An air cylinder's bore is closed at the rear by this piece, which also stops the returning piston. Measure x forward from its face on the retaining ring.

- Ring: DIN 472 21 x 1, behind x = 0; squeezed shut, its lugs need the space outside 12.6 mm diameter
- Body: 21 mm seat to x = 1.5, then a 30 degree cone to the 20 mm bore; rear face at x = -2.2, nothing may project past it
- Static seal to the bore with 1 mm cord
- Piston's rubber stop, 15 mm across, must meet a face at x = 3.7
- Rod end reaches x = 2.0 at rest, with the piston's 9.8 mm hub round it ending further forward; both go up to 1.2 mm further back
- Air enters the bore from x = 6.9; keep clear
- 330 N from proof pressure, 800 N stop blow
- Unoiled air, -10 to 60 °C
- 10,000 yearly

Every surface is round, so the cover is turned from 6061-T6 bar in two set-ups. The flange is 20.9 mm and the spigot 19.92 mm. Its cone starts 0.25 mm behind the body's cone, so the cover has a little end play.

The gasket groove leaves 0.75 mm up to the bore wall, a 25% squeeze on 1 mm cord. Inside it, a 16.9 mm pocket puts the stop face at x = 3.7 and gives the rubber room to bulge; 0.8 mm of metal remains under the gasket. A 10.3 mm hollow, down to x = 0.8, takes hub and rod end with the full 1.2 mm of travel.

That hollow would leave only 0.8 mm of metal behind it. A 12.2 mm boss through the ring brings this to 2.8 mm, and it ends 0.2 mm inside the body's rear face. The front end stops at x = 5, clear of the air inlet.

CAD program (CadQuery, mm):

```python
"""Rear cover 20."""

from math import radians, tan
import cadquery as cq

bore = 20
rod_d = 8
boss_d, boss_x, boss_chamfer = 12.2, 0.2, 0.5  # on the rear cover; a closed DIN 472 ring with the largest lugs, 4.2, passes over it
EDGE = 0.3  # broken edges and lead-ins
SMALL_EDGE = 0.2
LEAD_ANGLE = 30  # of the cones and ramps that a seal passes
SEAT_STEP, SEAT_X = 0.5, 3.7  # the cover's seat, from which a cone leads the seals into the bore
FLOOR_R = 0.4
RING_X = 1.2  # the land between the rear face and the ring
RING_T = 1
FLANGE_PLAY, SPIGOT_PLAY, COVER_END_PLAY = 0.1, 0.08, 0.25
HOLLOW_X, POCKET_X, GASKET_X, COVER_END_X = 3, 5.9, 5, 7.2
HOLLOW_GAP = 0.5  # on diameter, round the piston's hub
POCKET_WALL = 0.8  # under the gasket; the pocket leaves the bumper room to bulge
CORD_GROOVE = 1.3
CORD_DEPTH = 0.75
HUB_WALL = 0.9
FLANGE_X = RING_X + RING_T
LEAD_SLOPE = tan(radians(LEAD_ANGLE))
SEAT_CONE = SEAT_STEP / LEAD_SLOPE
COVER_CONE_X = SEAT_X - COVER_END_PLAY
seat_d = bore + 2 * SEAT_STEP
hub_d = rod_d + 2 * HUB_WALL
flange_d = seat_d - FLANGE_PLAY
spigot_d = bore - SPIGOT_PLAY
gasket_root_d = bore - 2 * CORD_DEPTH
pocket_d = gasket_root_d - 2 * POCKET_WALL
hollow_d = hub_d + HOLLOW_GAP


def half_section(points, rounded=(), radius=0):
    """Half the section of a round piece, from corners (x, diameter); those under `rounded` get the radius."""
    corners = [(x, d / 2) for x, d in points]
    section = cq.Sketch().polygon(corners + corners[:1])
    for x, d in rounded:
        section = section.vertices(cq.selectors.NearestToPointSelector((x, d / 2, 0))).fillet(radius).reset()
    return section


def turned(section):
    """The round piece with this half section, about the x axis."""
    return cq.Workplane("XY").placeSketch(section).revolve(360, (0, 0, 0), (1, 0, 0))


outside = [
    (boss_x, 0), (boss_x, boss_d - 2 * boss_chamfer), (boss_x + boss_chamfer, boss_d), (FLANGE_X, boss_d),
    (FLANGE_X, flange_d - 2 * SMALL_EDGE), (FLANGE_X + SMALL_EDGE, flange_d), (COVER_CONE_X, flange_d), (COVER_CONE_X + SEAT_CONE, spigot_d),
    (COVER_END_X - EDGE, spigot_d), (COVER_END_X, spigot_d - 2 * EDGE), (COVER_END_X, 0),
]
gasket_groove = [(GASKET_X, bore), (GASKET_X, gasket_root_d), (GASKET_X + CORD_GROOVE, gasket_root_d), (GASKET_X + CORD_GROOVE, bore)]
hollow = [
    (COVER_END_X, 0), (COVER_END_X, pocket_d + 2 * SMALL_EDGE), (COVER_END_X - SMALL_EDGE, pocket_d), (POCKET_X, pocket_d),
    (POCKET_X, hollow_d), (HOLLOW_X, hollow_d), (HOLLOW_X, 0),
]

result = (
    turned(half_section(outside, [(FLANGE_X, boss_d)], FLOOR_R))
    .cut(turned(half_section(gasket_groove)))
    .cut(turned(half_section(hollow, [(POCKET_X, pocket_d), (HOLLOW_X, hollow_d)], FLOOR_R)))
    .translate((-FLANGE_X, 0, 0))
)
```
